Two supports carry a vacuum chamber over an instrument's deck, one on each side. Datum is the chamber's middle, on the deck; x points outward. The chamber's underside is 59 mm above the deck and reaches out to x = 76. It has M4 threads at x = 52, y = ±45. The deck has M4 nuts at x = 79, y = ±25. On the right, the M6 nut of a machine foot also stands on the deck, 11 mm across and 4 mm high, at x = 92 and 48 mm from the datum toward the door. Chamber and fittings weigh about 10 kg, and a user may push sideways with 50 N. The chamber must shift by at least 0.5 mm each way on the deck, to line its door up with the housing. The deck's fasteners are tightened from above with the chamber in place. Dry room air; 120 supports a year.

The threads above lie under the chamber and the nuts below lie outside it, which asks for a Z. I cut it from 2 mm DC01, fold it twice and zinc it. The upper flange runs 26 mm inward and the foot 17 mm outward. The axes of the foot's screws then lie 3 mm outside the chamber's side, where a short angled key reaches them from above.

Each bracket is 120 mm long. Half of the 50 N push bends a 57 mm web with 25 x 28.5 = 710 N mm. On a section modulus of 120 x 2² / 6 = 80 mm³ that is 9 MPa. The weight, 49 N on each bracket and up to 15 mm from the web, adds as much again, so 2 mm is ample.

The upper holes are 4.5 mm, a normal fit for M4. Those in the foot are 5.5 mm and give 0.75 mm each way for lining up the door. On the right, the M6 nut sets the length of the bracket's foot. At 18 mm it would end only 0.5 mm short of the nut. The outward shift would stop there at the bare 0.5 mm, and a small error in the folds would take it below the need. At 17 mm the foot ends at x = 85 and leaves 1.5 mm: 0.75 mm for the full shift and 0.75 mm for errors in the folds.

The part in build123d (millimetres):

```python
"""Chamber bracket. x = 0 is the web's outer face, 68 mm out from the chamber's middle; z = 0 is the deck."""

from build123d import *

RIGHT = (1, 0, 0)
BACK = (0, 1, 0)
UP = (0, 0, 1)
DOWN = (0, 0, -1)
RISES = (Align.CENTER, Align.CENTER, Align.MIN)
CUT = Mode.SUBTRACT
SIDES = (-1, 1)
CLEAR = {2: 2.2, 3: 3.4, 4: 4.5, 5: 5.5, 6: 6.6, 8: 9}
DECK_Z = 28
CHAMBER = Vector(133, 90, 107)
PLATE_T = 12
SILL = 8
BRACKET_T, BRACKET_L, BRACKET_TOP, BRACKET_FOOT = 2, 120, 26, 17  # the foot ends 1.5 short of the M6 nut on the right
BRACKET_H = CHAMBER.Z - SILL - PLATE_T - DECK_Z
BRACKET_TOP_SCREWS, BRACKET_FOOT_SCREWS = [(-16, s * 45) for s in SIDES], [(11, s * 25) for s in SIDES]


def at(point, way=UP, across=None):
    """A place whose z axis points along way and whose x axis points along across."""
    return Location(Plane(point, across or (BACK if abs(tuple(way)[0]) > 0.9 else RIGHT), way))


def boss(points, way, d, length, mode=Mode.ADD):
    with Locations(*[at(p, way) for p in points]):
        Cylinder(d / 2, length, align=RISES, mode=mode)


def drill(points, way, d, depth):
    boss(points, way, d, depth, CUT)


def folded(plane, points, t, radius=None):
    """The section of bent sheet: one face runs through points and the metal lies to its left; the inside radius is t unless given."""
    radius = radius or t
    face = [Vector(*p) for p in points]
    ways = [(b - a).normalized() for a, b in zip(face, face[1:])]
    lefts = [Vector(-w.Y, w.X) for w in (ways[0], *ways, ways[-1])]
    back = [p + (a + b) * (t / (1 + a.dot(b))) for p, a, b in zip(face, lefts, lefts[1:])]
    with BuildSketch(plane) as section:
        Polygon(*face, *back[::-1], align=None)
        for k in range(1, len(face) - 1):
            outer, inner = (face[k], back[k]) if ways[k - 1].cross(ways[k]).Z > 0 else (back[k], face[k])
            fillet(section.vertices().sort_by_distance(inner)[0], radius)
            fillet(section.vertices().sort_by_distance(outer)[0], radius + t)
    return section.sketch


section = [(-BRACKET_TOP, BRACKET_H - BRACKET_T), (-BRACKET_T, BRACKET_H - BRACKET_T), (-BRACKET_T, 0), (BRACKET_FOOT, 0)]
with BuildPart() as bracket:
    extrude(folded(Plane.XZ, section, BRACKET_T), amount=BRACKET_L / 2, both=True)
    drill([(*p, BRACKET_H) for p in BRACKET_TOP_SCREWS], DOWN, CLEAR[4], BRACKET_T)
    drill([(*p, 0) for p in BRACKET_FOOT_SCREWS], UP, CLEAR[5], BRACKET_T)  # play to line the door up with the cover

result = bracket.part
```
